Please design the body of a DN80 wafer butterfly valve, 6,000 a year. Datum: pipe axis crossing the vertical stem axis.

- Pipe flanges: 200 mm outside, 46 mm apart. Bolts: eight M16 on 160 mm or four 5/8 in on 152.4 mm, straddling the vertical; the body hangs on them.
- Rubber seat: channel 36 wide on 90 diameter, flanges 103 diameter; squeezed rubber needs room.
- Stem bushes, 15 long, start 46.5 above and below the datum: outside 16 above, 14 below. Bushes and stem enter from the top.
- Two 14 × 3 stem O-rings between heights 118 and 125. Above them a plastic bush, 18.8 diameter, with a 23.8 collar from 130.5 to 132.
- A 24 × 1.2 bore circlip, underside at 134.2, retains the stem.
- Actuator face ISO 5211 F05 at 140.

Water: 16 bar, 95 °C. The disc's thrust is 7.6 kN.

The body holds hot water and has a complicated outside, so it is investment cast in 316 stainless steel and machined only on its fits, faces and holes.

- **Ring:** 118 mm outside, clear of both bolt circles. The wall is 14 mm behind the seat's land. The 106 mm recesses leave 1.5 mm round the seat's flanges for displaced rubber, and 6 mm of wall.
- **Ears:** four, 7 mm thick, with windows that take four of the M16 bolts or the four 5/8 in bolts. The other four M16 bolts pass outside the ears.
- **Stem bore:** below the F05 recess it steps down, 24, 19, 17, 16, 14.5 and, at the foot, 14 mm, so the smaller bush passes through the larger one's seat. The foot is blind, which removes a leak path.
- **Gland:** 19 mm round a 14 mm stem squeezes the 3 mm rings by about 16%. Tapered mouths lead in the rings and the upper bush.
- **Neck:** the top flange's underside is 131 mm up, 31 mm above the pipe flanges, which leaves room for the actuator's screws.

Both edges of each pipe face are broken by 0.3 mm.

The model, in build123d:

```python
"""Body."""

import math
from collections import namedtuple
from build123d import *

Holes = namedtuple("Holes", "name places along d depth kind thread", defaults=("drill", 0))
Z = Vector(0, 0, 1)
BASE = (Align.CENTER, Align.CENTER, Align.MIN)
SIDES = (-1, 1)
G14 = 13.157  # ISO 228 G1/4 air ports
LEAD_IN = (0.4, 0.7)  # 30 degrees at the mouth of a bore that O-rings enter
THREADS = {3: (0.5, 2.5), 5: (0.8, 4.2), 6: (1, 5), G14: (1.337, 11.8)}  # pitch, tap drill
PIPE_Z = 90
FACE_TO_FACE = 46  # EN 558 series 20
BODY_D = 118
EDGE_BREAK = 0.3  # on both edges of each pipe face
LAND_D, LAND_W = 90, 36  # the seat's flanges hook round this land
RECESS_D = 106  # the gap round the seat takes the rubber that the pipe flanges displace
NECK_X, NECK_Y, NECK_D, RIB_Y = 26, 20, 25, 28
LABEL_W, LABEL_Z = 24, 94
NAME_PAD = (25, 49, 7.5)  # wide, high, thick
EAR_T, EAR_R, WINDOW_R, WEB_R, BLEND = 7, 14, 7.5, 65, 3
EAR = [(0, 84), (36, 90.5), (78.5, 59), (50, 23.5), (0, 23.5)]
WINDOW = [(28.5, 89), (69.5, 57.5), (50, 34), (10, 61)]  # takes M16 on 160 (EN 1092 PN16) and 5/8 on 152.4 (class 150)
TOP, FLANGE_D, FLANGE_T, TOP_FACE_D = 140, 73, 9, 65
F05 = [(25 * math.cos(a), 25 * math.sin(a)) for a in map(math.radians, range(45, 360, 90))]  # ISO 5211 F05
BUSH_D, FOOT_BUSH_D, BUSH_L, BUSH_Z = 16, 14, 15, 46.5  # both are pressed home from the top, the smaller through the seat of the larger
BUSH_END = BUSH_Z + BUSH_L
GLAND_D = 19
GLAND_FLOOR = 118
GLAND_TOP = 132
COLLAR_T = 1.5
CLIP_BORE = 24
BORE_CLIP_GROOVE = (25.2, 134.1, 135.4)
BODY_HOLES = [
    Holes("F05 recess", [(0, 0, TOP)], -Z, 35, 3, "flat"),
    Holes("circlip bore", [(0, 0, TOP)], -Z, CLIP_BORE, TOP - GLAND_TOP + COLLAR_T, "flat"),
    Holes("gland", [(0, 0, TOP)], -Z, GLAND_D, TOP - GLAND_FLOOR, "bore"),
    Holes("neck", [(0, 0, TOP)], -Z, BUSH_D + 1, TOP - BUSH_END - 1, "flat"),
    Holes("upper bush seat", [(0, 0, TOP)], -Z, BUSH_D, TOP - BUSH_Z, "seat"),
    Holes("way and lead for the foot bush", [(0, 0, TOP)], -Z, FOOT_BUSH_D + 0.5, TOP + BUSH_Z),
    Holes("F05 bolt holes", [(x, y, TOP) for x, y in F05], -Z, 6.6, FLANGE_T + 1),
]
FOOT_SEAT = Holes("foot bush seat", [(0, 0, -BUSH_Z)], -Z, FOOT_BUSH_D, BUSH_L, "ream")
BODY_LEADS = [(GLAND_D, GLAND_TOP - COLLAR_T), (BUSH_D, BUSH_END + 1)]  # bore, height of its mouth


def drill(*sets):
    for h in sets:
        with Locations(*[Plane(p, z_dir=h.along) for p in h.places]):
            Cylinder((THREADS[h.d][1] if h.thread else h.d) / 2, h.depth, align=BASE, mode=Mode.SUBTRACT)
            if h.thread:
                Cylinder(h.d / 2, h.thread, align=BASE, mode=Mode.SUBTRACT)


def turned(profile, axis=Axis.Z, mode=Mode.ADD, rounded=(), radius=0):
    """Revolves a closed outline of (radius, place along the axis); the corners listed under rounded take the radius."""
    place = lambda r, z: Plane(axis.position, z_dir=axis.direction).from_local_coords((r, 0, z))
    outline = Face(Wire.make_polygon([place(*p) for p in profile]))
    if rounded:
        outline = outline.fillet_2d(radius, [outline.vertices().sort_by_distance(place(*p))[0] for p in rounded])
    revolve(outline, axis, mode=mode)


def ring(inner, outer, start, end, axis=Axis.Z, mode=Mode.ADD):
    turned([(inner / 2, start), (outer / 2, start), (outer / 2, end), (inner / 2, end)], axis, mode)


def lead_in(d, mouth, inward):
    wide, deep = LEAD_IN
    turned([(0, 0), (d / 2 + wide, 0), (d / 2, deep), (0, deep)], Axis(mouth, inward), Mode.SUBTRACT)


def body_casting(stock=0):
    with BuildPart() as body:
        with BuildSketch(Plane.YZ) as ears:
            Polygon(*EAR[::-1], align=None)
            fillet(ears.vertices().filter_by(lambda v: v.X > 1 and v.Y > 50), EAR_R)
            with BuildSketch(mode=Mode.SUBTRACT) as window:
                Polygon(*WINDOW[::-1], align=None)
                Circle(WEB_R, mode=Mode.SUBTRACT)
                fillet(window.vertices(), WINDOW_R)
            mirror(about=Plane.YZ)
            mirror(about=Plane.XZ)
            with Locations((0, -PIPE_Z + 6)):
                Rectangle(RIB_Y, PIPE_Z + TOP - 10, align=(Align.CENTER, Align.MIN))
            fillet(ears.vertices().filter_by(lambda v: abs(abs(v.X) - RIB_Y / 2) < 0.1 and 80 < v.Y < 100), 6)
        extrude(amount=EAR_T / 2, both=True)
        fillet([e for f in body.faces().filter_by(Plane.YZ) for e in f.edges()], 1.5)
        with BuildPart() as neck:
            with BuildSketch(Plane.XY.offset(-PIPE_Z)):
                RectangleRounded(NECK_X, NECK_Y, 1)
                Circle(NECK_D / 2)
            extrude(amount=PIPE_Z + TOP - FLANGE_T)
            fillet(neck.edges().group_by(Axis.Z)[0], 0.8)
        Cylinder(BODY_D / 2, FACE_TO_FACE + 2 * stock, rotation=(0, 90, 90))
        on_ring = lambda e: all(abs(math.hypot(p.Y, p.Z) - BODY_D / 2) < 0.01 and abs(p.X) <= NECK_X / 2 + 0.1 for p in e.positions([0, 0.5, 1]))
        fillet(body.edges().filter_by(on_ring), BLEND)
        with BuildSketch(Plane.XY.offset(LABEL_Z)):  # label pad on the neck
            with Locations((NECK_X / 4, 0)):
                RectangleRounded(NECK_X / 2, LABEL_W, 1)
        extrude(amount=TOP - FLANGE_T - LABEL_Z)
        with BuildSketch(Plane.XZ.offset(RECESS_D / 2 - 1)):  # pad for the rating plate
            RectangleRounded(*NAME_PAD[:2], 4)
        extrude(amount=NAME_PAD[2], taper=15)
        turned([(0, TOP - FLANGE_T - 2 * BLEND), (NECK_D / 2 - 1, TOP - FLANGE_T - 2 * BLEND), (NECK_D / 2 + 2 * BLEND, TOP - FLANGE_T),
                (FLANGE_D / 2 - 1, TOP - FLANGE_T), (FLANGE_D / 2, TOP - FLANGE_T + 1), (FLANGE_D / 2, TOP - 1.5),
                (TOP_FACE_D / 2, TOP - 1), (TOP_FACE_D / 2, TOP + stock), (0, TOP + stock)])
        ring(0, LAND_D - 2 * stock, -FACE_TO_FACE, FACE_TO_FACE, Axis.X, Mode.SUBTRACT)
        turned([(0, 0), (BUSH_D / 2 - 2.5, 0), (BUSH_D / 2 - 1, TOP + stock), (0, TOP + stock)], mode=Mode.SUBTRACT)  # the neck is cored
        for s in SIDES:  # recesses for the seat's flanges
            ring(0, RECESS_D - 2 * stock, s * (LAND_W / 2 + stock), s * FACE_TO_FACE, Axis.X, Mode.SUBTRACT)
    return body.part


with BuildPart() as body:
    add(body_casting())
    pipe_faces = body.faces().filter_by(Plane.YZ).filter_by(lambda f: abs(abs(f.center().X) - FACE_TO_FACE / 2) < 0.01)
    chamfer(pipe_faces.edges(), EDGE_BREAK)
    drill(*BODY_HOLES, FOOT_SEAT)
    for d, z in BODY_LEADS:
        lead_in(d, (0, 0, z), -Z)
    ring(0, *BORE_CLIP_GROOVE, mode=Mode.SUBTRACT)

result = body.part
```
